Flared tubes on a photoresist pump are held by nuts, four to a pump and 6,000 a year. Please design one. Sizes are in mm from the shoulder of the fitting that it screws onto.

The fitting has a 7/16-20 UNF thread up to 9.5, then a nose 6.3 across that ends at 18 in a 45° cone. The shoulder is 12 across. The tube is 6.35 outside. Its flared end covers the nose and is 7.82 across; at the back it tapers at 45°, from 7.82 at 17.5 to 6.35 at 18.2.

The nut presses on that taper. Finger tight, it should stand 0.3 off the shoulder; a quarter turn more should bring it to a stop there. Fittings are as close as 19 between centres.

Pressure pushes the tube off with 0.172 x 31 = 5 N. Expect drips of PGMEA, gloved hands and 18 to 30 °C.

Overtightening would crush the flare, so the nut carries its own stop. Its 45° seat, from 8.1 down to 6.5 across, touches the flare while the mouth is still 0.3 off the shoulder. A quarter turn advances 1.27/4 = 0.32 mm, which squeezes the flare and brings the mouth onto the shoulder.

PFA stands PGMEA and can be moulded, and 6,000 a year repay the tool. The thread is formed on a core that unscrews. The outside has 1° of draft toward the closed end, so the nut leaves the cavity.

The nut is 21 long, enough to reach past the flare. At 16.5 across it leaves 2.5 to its neighbour at the closest pitch. Twelve shallow flutes, 0.25 deep, give a gloved hand some grip. The crown is cored out, 9 across and 1.5 deep, which avoids a thick lump of plastic round the 6.5 throat.

CAD program (OpenSCAD, mm):

```openscad
// Flare nut. Moulded, with 1 degree of draft; its thread is formed on a core that unscrews. A 45 degree seat presses the tube on the nose's cone.

$fn = 96;

FLARE_D = 11.11;
FLARE_THREAD = 9.5;
NOSE_D = 6.3;
NOSE_L = 8.5;
NUT_D = 16.5;
NUT_L = 21;
NUT_THREAD = 11;
NUT_BORE = 6.5;
NUT_RECESS = [9, 1.5];
NUT_ROUND = 3;
FLUTES = 12;
FLUTE_R = 5;
FLUTE_DEPTH = 0.25;
NUT_GAP = 0.3;  // finger tight; a quarter turn on, the nut has squeezed the flare's cone by a fifth and stops on the fitting's body
FLARE_WALL = 0.8;
FLARE_APEX = 3.4;

function unit(v) = v / norm(v);

// The arc of a given radius that rounds corner p between its neighbours.
function arc(before, p, after, radius, steps = 24) =
    let (
        a = unit(before - p),
        b = unit(after - p),
        half = acos(a * b) / 2,
        centre = p + unit(a + b) * radius / sin(half),
        from = p + a * radius / tan(half) - centre,
        start = atan2(from[1], from[0]),
        sweep = sign(cross(-a, b)) * (180 - 2 * half)
    )
    [for (i = [0 : steps])
        let (angle = start + sweep * i / steps)
        centre + radius * [cos(angle), sin(angle)]];

// A face through corners [u, v] or [u, v, radius].
module outline(corners) {
    n = len(corners);
    points = [for (c = corners) [c[0], c[1]]];
    polygon([for (i = [0 : n - 1])
        each len(corners[i]) == 3
            ? arc(points[(i + n - 1) % n], points[i], points[(i + 1) % n], corners[i][2])
            : [points[i]]]);
}

// A profile of [radius, z], revolved.
module turned(corners) {
    rotate_extrude() outline(corners);
}

module rod(d, z0, z1) {
    translate([0, 0, z0]) cylinder(d = d, h = z1 - z0);
}

r = NUT_D / 2;
throat = NUT_BORE / 2;
bore = NOSE_D / 2 + FLARE_WALL + 0.1;
draft = tan(1);
apex = FLARE_THREAD + NOSE_L - NUT_GAP + FLARE_APEX;
recess = NUT_RECESS[0] / 2;
floor_z = NUT_L - NUT_RECESS[1];  // the crown is cored out

module nut() {
    difference() {
        turned([
            [r, 0],
            [r - draft * NUT_L, NUT_L, NUT_ROUND],
            [recess + 0.3, NUT_L],
            [recess, floor_z, 1],
            [throat + 0.1, floor_z],
            [throat, apex - throat],
            [bore, apex - bore, 0.5],
            [bore + 0.1, NUT_THREAD + 0.8],
            [FLARE_D / 2, NUT_THREAD + 0.8, 0.8],
            [FLARE_D / 2, 0]
        ]);
        for (i = [0 : FLUTES - 1])
            rotate([0, 0, (i + 0.5) * 360 / FLUTES])
                translate([r + FLUTE_R - FLUTE_DEPTH, 0, 0])
                    rotate([0, -1, 0])
                        rod(2 * FLUTE_R, -1, NUT_L);
    }
}

nut();
```
